In the side of a machine is a recessed bay with two mains breakers, and this part is its back wall. The bay is built of 10 mm PP sheets, 160 apart across and 200 apart in height, which can be grooved. Measured from its middle, the breakers are centred 35 up and are 71 wide and 85 high; an earth terminal beside them reaches 41 to the right. Their fronts come forward through the wall, and an electrician must reach every clamp screw from the front. Their rail hangs behind the wall on two M4 threaded spacers, 114 apart at the breakers' height. A cover of 100 x 116, centred on the breakers, closes the gap and is held by two M3 screws, 104 apart upright. 40 bays are made a year.

PP sheet 5 thick, since the panel is welded into a PP bay and carries little more than a rail with two breakers. It is routed from the front. At 164 x 204 it enters grooves 2 deep on all four sides, which hold it square while it is welded.

The window decides the rest. It is 88 x 92, so it clears the breakers by 3.5 above and below, and the earth terminal by 3 at its side. A screwdriver reaches the clamps without the rail being taken out. The cover overlaps this window by 6 at the sides and 12 above and below.

The spacers' M4 screws are countersunk and lie flush outside the cover's edge. The cover's M3 screws hold in brass inserts, in 4 mm holes: threads cut in 5 mm of PP would not last.

The model, in build123d:

```python
"""Breaker panel."""

from dataclasses import dataclass
from build123d import *

X, Y, Z, ORIGIN = Vector(1, 0, 0), Vector(0, 1, 0), Vector(0, 0, 1), Vector(0, 0, 0)
MID = Align.CENTER
MIN = Align.MIN
ABOVE = (MID, MID, MIN)
CUT = Mode.SUBTRACT


def row(count, pitch, middle=0):
    return [middle + (k - (count - 1) / 2) * pitch for k in range(count)]


FLAT = "Countersunk screw"
BUTTON = "Button screw"
CLEARANCE = {3: 3.4, 4: 4.5, 5: 5.5, 6: 6.6, 8: 9}
COUNTERBORE = {3: 6.5, 4: 8, 5: 10, 6: 11, 8: 17}
FLAT_HEAD = 2.24  # times the thread's diameter


@dataclass
class Bolts:
    """A set of like screws. The points lie on the face of the tapped piece, and way is where the screws point."""
    kind: str
    d: int
    length: float
    grip: float  # what is clamped under the head
    way: Vector
    points: list
    sink: float = 0  # depth of the counterbore
    through: float = 0  # thickness of a piece that is tapped right through


DIN_T = 1
REBATE = 2
CORNER_R = 2.5  # corners of routed openings
INSERT_D = 4
BAY_W = 160
BAY_H = 200
BAY_PANEL_T = 5
BAY_PANEL_SIZE = (BAY_W + 2 * REBATE, BAY_H + 2 * REBATE)
STANDOFF_L = 60
BREAKER_ACCESS = (88, 92)
BREAKER_COVER_T = 3
BREAKER_RAIL_AT = Vector(0, 35, -BAY_PANEL_T - STANDOFF_L - DIN_T)
BREAKER_RAIL_BOLTS = Bolts(BUTTON, 4, 8, DIN_T, Z, [BREAKER_RAIL_AT + (x, 0, DIN_T) for x in row(2, 114)])
STANDOFF_BOLTS = Bolts(FLAT, 4, 12, BAY_PANEL_T, -Z, [p + Z * STANDOFF_L for p in BREAKER_RAIL_BOLTS.points])
BREAKER_COVER_AT = Vector(BREAKER_RAIL_AT.X, BREAKER_RAIL_AT.Y)
BREAKER_COVER_BOLTS = Bolts(BUTTON, 3, 10, BREAKER_COVER_T, -Z, [BREAKER_COVER_AT + Y * y for y in row(2, 104)])


def facing(point, way, x_dir=None):
    """A place whose z axis points along way."""
    return Plane(point, x_dir=x_dir or (Y if abs(Vector(way).X) > 0.5 else X), z_dir=way).location


def bore(points, way, d, depth):
    with Locations(*[facing(p, way) for p in points]):
        Cylinder(d / 2, depth, align=ABOVE, mode=CUT)


def clearance_holes(origin, *sets):
    for b in sets:
        seats = [p - origin - b.way * b.grip for p in b.points]
        bore(seats, b.way, CLEARANCE[b.d], b.grip)
        if b.sink:
            bore(seats, -b.way, COUNTERBORE[b.d], b.sink)
        if b.kind == FLAT:
            with Locations(*[facing(p, b.way) for p in seats]):
                Cone(FLAT_HEAD * b.d / 2, b.d / 2, (FLAT_HEAD - 1) * b.d / 2, align=ABOVE, mode=CUT)


with BuildPart() as panel:
    with BuildSketch():
        Rectangle(*BAY_PANEL_SIZE)
        with Locations(BREAKER_COVER_AT):
            RectangleRounded(*BREAKER_ACCESS, CORNER_R, mode=CUT)
    extrude(amount=-BAY_PANEL_T)
    clearance_holes(ORIGIN, STANDOFF_BOLTS)
    bore(BREAKER_COVER_BOLTS.points, -Z, INSERT_D, BAY_PANEL_T)

result = panel.part
```
